The roof of a toy car body has four openings to be filled from inside with what looks like dark, glossy glass and an engine cover. Datum: body centre at axle height; x toward the tail, z up.

- Roof: domed, 1.2 mm thick, outside crown at z = 18.5.
- Windscreen opening: x = -37.8 to -21.5, up to 22.4 mm wide.
- Two side windows: x = -33.2 to 5, between 9.8 and 17.7 mm from the centre line.
- Engine opening: x = -0.9 to 39.9, about 13 mm wide, flared outside.
- Screw bosses, 4.2 mm, hang from the roof at (±21, ±8.5).
- Battery below: top at z = 13.6, within x = ±15.8, y = ±10. Gear cases rise to z = 11 beyond y = ±10.5.
- Nothing above z = 19, as the car also runs upside down, on tyres that reach z = 22.5.

Assembly is by hand; 200,000 sets a year.

Four loose pieces would mean four gluings in every roof. I join them by a 1.2 mm web that follows the inside of the dome with 0.05 mm for glue, so one moulding drops in and all the panes find their openings together.

Nobody needs to see through it, so it is black ABS from a polished cavity, and the web stays hidden. The panes stand up from the web with 0.1 mm of gap round them and stop 0.2 mm below the roof's surface, where the roof takes the scrapes.

The engine cover is a faceted ridge falling toward the tail, hollowed to about 1.2 mm. A raised panel between two ribs tops it at z = 18.5, level with the roof's crown.

Holes of 4.4 mm let the two front screw bosses through. Toward the tail the web ends 8 mm from the centre line, so the same cuts are open notches round the other two. The underside is cut back over the gear cases. Over the battery it stays more than 1 mm clear.

CAD program (CadQuery, mm):

```python
"""Upper glazing."""

import math
import cadquery as cq

LENGTH = 95
HEIGHT = 45
AXLE_X = (LENGTH - HEIGHT) / 2
WALL = 1.2
BOSS_D = 4
CABIN_FOOT = 3
CABIN = [(-40, 9, 7.5, 2), (-38, 12.8, 10.9, 2), (-35, 16, 13.3, 2.1), (-30, 18.4, 15.4, 2.4), (-22, 19.5, 17.4, 2.9), (-12, 19.8, 18.3, 3.3), (0, 19.9, 18.5, 3.6),
         (12, 19.9, 18.4, 3.8), (22, 19.9, 17.7, 4), (30, 19.7, 16, 4.3), (37, 18.9, 12.9, 4.6), (43, 17.2, 9.2, 4.6)]  # x, half width, crown, fullness
TAIL_FACE = [(40.7, 5, 6.2), (34.3, -4, 21)]  # x on the centre line, sweep at the sides, z
WINDSCREEN = [(-21.5, 0), (-21.9, 3.5), (-23.7, 6.5), (-28.7, 9.3), (-33, 10.6), (-36.4, 11.2), (-37.4, 7.5), (-37.8, 0)]
SIDE_WINDOW = [(-33.2, 15.2), (-32.8, 12.6), (-29, 11.9), (-24, 11.2), (-17.6, 10.5), (-9.5, 10.1), (-2, 9.9), (5, 9.8), (5, 10.95), (-0.5, 11.1), (-6.7, 11.5),
               (-13.5, 12.2), (-16, 13.1), (-16.9, 15), (-17.3, 17.7), (-25, 17.3), (-30, 16.4)]
TROUGH = [(-0.9, 0), (-0.6, 3.5), (1.4, 6), (7, 6.6), (21, 6.5), (30, 6), (36, 5.3), (39.9, 4.9)]  # the engine cover's opening
BED_PLAY = 0.2
TOWER_X, TOWER_Y = 21, 8.5  # four screws from below clamp the chassis between the shells
GLASS_SUNK, GLASS_GAP, GLUE_GAP, LINER_T = 0.2, 0.1, 0.05, 1.2
LINER = [(-34, 0), (-34, 13.5), (-28, 15.5), (-15, 16), (-8, 13.6), (7, 12.6), (12, 8.6), (35, 7.2), (35, 0)]  # the web that ties the panes together
ENGINE = [(-1.5, 17.2, 5.4, 16.7, 6.9), (20, 18.1, 3.7, 16.2, 6.9), (28.4, 17.4, 4.6, 14.9, 6.4), (37.7, 12.3, 5, 11.4, 5.5), (39.7, 8.1, 4.8, 7.9, 5.3)]  # x, ridge height, its half width, eaves height, their half width
ENGINE_CROWN = (0.1, 0.1, 0.4, 0.7, 0.1)  # how far the ridge arches at each of these
GLASS_LOW, ENGINE_LOW, GLASS_LIP_X = 6.9, 7.4, -35.2
RIDGE = [(1, 4.1), (19.6, 2.8)]  # raised panel on the engine cover: x, half width
RIDGE_H = 0.4
RAILS, RAIL_W, RAIL_H = [(4, 5), (19.2, 3.7)], 0.6, 0.3  # a rib on each side of that panel: x, y
SIDE_Y = 10.5  # inner face of the chassis's side plates, where the motors seat
COVER_Y = 17.5
CASE_R, CASE_HALF, CASE_FLAT, CASE_T = 9.9, 11, 18, 1


def blend(rows, x):
    """The row at x, on a smooth curve through the given rows."""
    k = max(0, min(len(rows) - 2, sum(row[0] <= x for row in rows) - 1))

    def slope(i):
        a, b = rows[max(i - 1, 0)], rows[min(i + 1, len(rows) - 1)]
        return [(v - u) / (b[0] - a[0]) for u, v in zip(a, b)]

    h = rows[k + 1][0] - rows[k][0]
    t = (x - rows[k][0]) / h
    return [(1 + 2 * t) * (1 - t) ** 2 * a + t * (1 - t) ** 2 * h * p + t * t * (3 - 2 * t) * b + t * t * (t - 1) * h * q
            for a, b, p, q in zip(rows[k], rows[k + 1], slope(k), slope(k + 1))]


def oval(half, high, full, turn):
    """A point of a full-cornered ellipse; turn runs from 0 to pi over its top."""
    c, s = math.cos(turn), math.sin(turn)
    r = (abs(c) ** full + abs(s) ** full) ** (-1 / full)
    return half * r * c, high * r * s


def shrunk(points, inset):
    """A closed anticlockwise outline, moved inward by one distance."""
    out = []
    for a, b, c in zip(points[-1:] + points[:-1], points, points[1:] + points[:1]):
        u = (cq.Vector(*b) - cq.Vector(*a)).normalized()
        v = (cq.Vector(*c) - cq.Vector(*b)).normalized()
        way = (u + v) * (inset / max(1 + u.dot(v), 0.3))
        out.append((b[0] - way.y, b[1] + way.x))
    return out


def outline(points, corners):
    """A closed curve through the points, smooth but for the numbered corners."""
    points = [cq.Vector(*p) for p in points]
    runs = [(points * 2)[a:b + 1] for a, b in zip(corners, [*corners[1:], corners[0] + len(points)])]
    return cq.Wire.assembleEdges([cq.Edge.makeSpline(run) if len(run) > 2 else cq.Edge.makeLine(*run) for run in runs])


def spanned(shape):
    """The same shape, its free-form faces cubic with two spans or more each way, which is far quicker to cut."""
    for face in shape.Faces():
        if face.geomType() != "BSPLINE":
            continue
        surface = face._geomAdaptor()
        surface.IncreaseDegree(max(surface.UDegree(), 3), max(surface.VDegree(), 3))
        if surface.NbUKnots() == 2:
            surface.InsertUKnot((surface.UKnot(1) + surface.UKnot(2)) / 2, 1, 1e-9)
        if surface.NbVKnots() == 2:
            surface.InsertVKnot((surface.VKnot(1) + surface.VKnot(2)) / 2, 1, 1e-9)
    return shape


def lofted(sections, ruled=False):
    return spanned(cq.Solid.makeLoft(sections, ruled))


def prism(wire, low, high):
    return lofted([wire.moved(cq.Location(cq.Vector(0, 0, z))) for z in (low, high)], True)


def cabin_point(x, turn, inset=0):
    def at(x, turn):
        _, half, crown, full = blend(CABIN, x)
        y, z = oval(half, crown - CABIN_FOOT, full, turn)
        return cq.Vector(x, y, CABIN_FOOT + z)

    normal = (at(x, turn + 0.01) - at(x, turn - 0.01)).cross(at(x + 0.3, turn) - at(x - 0.3, turn)).normalized()
    return at(x, turn) - cq.Vector(0, normal.y, normal.z) * (inset / (1 - normal.x ** 2))


def cabin(inset):
    """The dome from the windscreen to the raked tail."""
    start, sections = CABIN[0][0] + 0.8 * inset, []
    for k in range(23):
        x = start + (CABIN[-1][0] - start) * (0.4 * k / 22 + 0.6 * (k / 22) ** 1.6)
        points = [cabin_point(x, math.pi * j / 16, inset) for j in range(17)]
        sections.append(cq.Wire.assembleEdges([
            cq.Edge.makeSpline(points, parameters=[float(j) for j in range(17)]),
            cq.Edge.makeLine(points[-1], points[0]),
        ]))
    x0, sweep0, _ = TAIL_FACE[0]
    limits = []
    for x, sweep, z in ((x0 - 2, sweep0 + 2, CABIN_FOOT - 1), *TAIL_FACE):
        x -= 1.12 * inset
        corners = [cq.Vector(*p) for p in ((x - sweep, 24, z), (-50, 24, z), (-50, -24, z), (x - sweep, -24, z))]
        limits.append(cq.Wire.assembleEdges([
            cq.Edge.makeThreePointArc(corners[3], cq.Vector(x, 0, z), corners[0]),
            *cq.Wire.makePolygon(corners).Edges(),
        ]))
    return lofted(sections).intersect(lofted(limits, True)).Solids()[0]


def panes(inset):
    """The windscreen and both side windows, seen from above."""
    screen = WINDSCREEN + [(x, -y) for x, y in WINDSCREEN[-2:0:-1]]
    side = shrunk(SIDE_WINDOW, inset)
    wires = [outline(shrunk(screen, inset), (5, 9)), *(outline([(x, s * y) for x, y in side], (0, 1, 7, 8, 14)) for s in (1, -1))]
    return cq.Workplane(obj=cq.Compound.makeCompound([prism(wire, GLASS_LOW, 25) for wire in wires]))


def trough_ring(inset):
    points = shrunk(TROUGH[::-1] + [(x, -y) for x, y in TROUGH[1:]], inset)
    points = [cq.Vector(x, y, 0) for x, y in points]
    steps = [math.dist(a, b) ** 0.7 for a, b in zip(TROUGH, TROUGH[1:])]
    steps = steps[::-1] + steps
    return cq.Wire.assembleEdges([
        cq.Edge.makeSpline(points, parameters=[float(sum(steps[:k])) for k in range(len(points))]),
        cq.Edge.makeLine(points[-1], points[0]),
    ])


def engine_cover(inset):
    """The faceted cover that runs from the roof down to the tail; inset gives the room under it."""
    sections = []
    for k, (x, ridge, ridge_half, eaves, eaves_half) in enumerate(ENGINE):
        x -= inset * (-3, 0, 0.3, 0.8, 1.2)[k]
        drop, low = inset * (1, 1, 1, 0.8, 0.2)[k], ENGINE_LOW - 2 * inset
        half = [(eaves_half - 1.3 * inset, low), (eaves_half - 1.4 * inset, eaves - 0.6 * drop), (ridge_half - 0.4 * inset - inset * (k > 2), ridge - drop)]
        sides = [cq.Vector(x, -y, z) for y, z in half[::-1]] + [cq.Vector(x, y, z) for y, z in half]
        sections.append(cq.Wire.assembleEdges([
            *cq.Wire.makePolygon(sides).Edges(),
            cq.Edge.makeThreePointArc(sides[-1], cq.Vector(x, 0, ridge - drop + ENGINE_CROWN[k]), sides[0]),
        ]))
    return lofted(sections, True)


def on_ridge(rise, *stations):
    """A strip on the engine cover's ridge; each station is x, y and its width."""
    (x0, z0, *_), (x1, z1, *_) = ENGINE[:2]
    sections = []
    for x, y, width in stations:
        z = z0 + (z1 - z0) * (x - x0) / (x1 - x0)
        corners = [cq.Vector(x, y + a * width / 2, z + b * rise) for a, b in ((-1, -1), (1, -1), (1, 1), (-1, 1))]
        sections.append(cq.Wire.makePolygon(corners, close=True))
    return cq.Solid.makeLoft(sections, True)


def case_rooms(grow):
    """The room that the two gear cases take."""
    room = case_outline(cq.Workplane("XZ").workplane(offset=SIDE_Y - grow), -grow).extrude(COVER_Y + CASE_T - 0.4 - SIDE_Y + 2 * grow)
    return room.union(room.mirror("XZ"))


def under_glazing():
    """The room under the web; it leaves a stout lip at the windscreen's foot."""
    lip = cq.Plane(origin=(GLASS_LIP_X, 0, GLASS_LOW), xDir=(0, 1, 0), normal=(1, 0, -0.1))
    behind = cq.Workplane(lip).rect(100, 100).extrude(100)
    return cq.Workplane(obj=cabin(WALL + GLUE_GAP + LINER_T)).intersect(behind)


def glazing_blank():
    """Windscreen, side windows and engine cover in one moulding, tied by a web that lies under the roof."""
    web = (
        cq.Workplane("XY", origin=(0, 0, GLASS_LOW))
        .polyline(LINER[1:-1] + [(x, -y) for x, y in LINER[-2:0:-1]])
        .close()
        .extrude(20)
        .intersect(cq.Workplane(obj=cabin(WALL + GLUE_GAP)))
    )
    glass = panes(GLASS_GAP).intersect(cq.Workplane(obj=cabin(GLASS_SUNK)))
    engine = cq.Workplane(obj=engine_cover(0)).union(on_ridge(RIDGE_H, *[(x, 0, 2 * half) for x, half in RIDGE]))
    for s in (1, -1):
        engine = engine.union(on_ridge(RAIL_H, *[(x, s * y, RAIL_W) for x, y in RAILS]))
    engine = engine.intersect(cq.Workplane(obj=prism(trough_ring(GLASS_GAP + 0.05), 0, 25)))
    return (
        web.union(glass)
        .union(engine)
        .cut(under_glazing())
        .cut(cq.Workplane(obj=engine_cover(WALL)))
        .cut(case_rooms(BED_PLAY))
    )


def make_upper_glazing():
    # the shell's bosses pass through
    bosses = cq.Workplane("XY").rarray(2 * TOWER_X, 2 * TOWER_Y, 2, 2).circle(BOSS_D / 2 + 0.2).extrude(50)
    return glazing_blank().cut(bosses)


def case_outline(plane, inset):
    """Round about each wheel gear, and higher between them for the stepped gear and the screws."""
    r, high = CASE_R - inset, CASE_HALF - inset
    reach = cq.Vector(CASE_FLAT - AXLE_X, high)
    turn = math.atan2(reach.y, reach.x) - math.acos(r / reach.Length)
    x, y = AXLE_X + r * math.cos(turn), r * math.sin(turn)
    return (
        plane.moveTo(x, y)
        .lineTo(CASE_FLAT, high)
        .lineTo(-CASE_FLAT, high)
        .lineTo(-x, y)
        .threePointArc((-AXLE_X - r, 0), (-x, -y))
        .lineTo(-CASE_FLAT, -high)
        .lineTo(CASE_FLAT, -high)
        .lineTo(x, -y)
        .threePointArc((AXLE_X + r, 0), (x, y))
        .close()
    )


result = make_upper_glazing()
```
